Round the inner face of a refrigerator door runs a frame that holds the gasket and the inner panel. You are designing its top and bottom members, 4,000 a year. The side members share the cross-section and meet yours at 45 degrees.

Datum: the door's outer edge and its inner face; the door is 748 wide. A steel skin, 0.76 thick, wraps the edge. The gasket has a barbed dart centred 24 in from the edge: stem 2.8 wide, barb 4.2 wide, between 1.5 and 4.5 deep. It must snap in by hand and stay when the door is pulled off its magnet.

The inner panel is 1.5 thick, starts 30 in from the edge and must lie flush. Nine 2.9 x 9.5 screws hold it, 39.5 in, at 75 pitch about the middle. Foam is poured behind and must not reach the dart. The member should not lead cold outward.

Everything here is constant along the length, so it is an extrusion, mitred at both ends and then drilled. PVC conducts little heat and the foam bonds to it.

The section, from the edge inward: a short leg 6.5 deep stands against the skin and locates the strip. A 1.5 web leads to the groove. Its mouth is 3 wide, 0.2 over the dart's stem, and the cavity behind it is 6 wide, so the 4.2 barb catches by 0.6 on each side. The groove has a closed floor, which keeps the foam out.

Next comes a step 1.5 down at 29.5, where the panel lies flush with 0.5 of gap. The step ends in a solid land, 9 wide and 5 deep. Other walls are 1.5, but the screws need the depth: 5 mm gives a 2.9 screw over four turns. The nine pilot holes are 2.3 and run down the land's middle.

The part in build123d (millimetres):

```python
"""Short retainer."""

from functools import cache
from build123d import *

SKIN = 0.76
WALL = 50
DOOR_Y = 374
DOOR_LOW = 430
DOOR_TOP = 1816
DOOR_H = DOOR_TOP - DOOR_LOW
INNER_PANEL, PANEL_INSET, PANEL_PITCH = 1.5, 30, 75
PANEL_PILOT, PANEL_HOLES = 2.3, [[(k * PANEL_PITCH, 39.5, INNER_PANEL) for k in range(-n, n + 1)] for n in (4, 8)]  # under the gasket's lip
RETAINER_SECTION = [(SKIN, 0), (22.5, 0), (22.5, 1.5), (21, 1.5), (21, 5), (27, 5), (27, 1.5), (25.5, 1.5), (25.5, 0), (PANEL_INSET - 0.5, 0), (PANEL_INSET - 0.5, INNER_PANEL),
                    (44, INNER_PANEL), (44, 6.5), (35, 6.5), (35, 3), (28.5, 3), (28.5, 6.5), (19.5, 6.5), (19.5, 1.5), (2.3, 1.5), (2.3, 6.5), (SKIN, 6.5)]
DOOR_LENGTHS = (2 * DOOR_Y, DOOR_H)
X = Vector(1, 0, 0)
Z = Vector(0, 0, 1)
CUT = Mode.SUBTRACT


def facing(way, points):
    """Places whose z points that way."""
    return [Plane(p, x_dir=X if way.Z else Z.cross(way), z_dir=way).location for p in points]


def pierce(places, d, reach=6):
    with Locations(*places):
        Cylinder(d / 2, 2 * reach, mode=CUT)


def prism(plane, points, start, end, mode=Mode.ADD):
    with BuildSketch(plane.offset(start)) as section:
        Polygon(*points, align=None)
    extrude(section.sketch, end - start, dir=plane.z_dir, mode=mode)


def mitred(length, outline, *hollows):
    """A profile along x, mitred at both ends; length is taken at y = 0."""
    with BuildPart() as strip:
        prism(Plane.YZ, outline, -length / 2, length / 2)
        for hollow in hollows:
            prism(Plane.YZ, hollow, -length / 2, length / 2, CUT)
        prism(Plane.XY, [(-length / 2, 0), (length / 2, 0), (0, length / 2)], -WALL, WALL, Mode.INTERSECT)
    return strip.part


@cache
def retainer(k):
    with BuildPart() as strip:
        add(mitred(DOOR_LENGTHS[k], RETAINER_SECTION))
        pierce(facing(Z, PANEL_HOLES[k]), PANEL_PILOT)
    return strip.part


result = retainer(0)
```
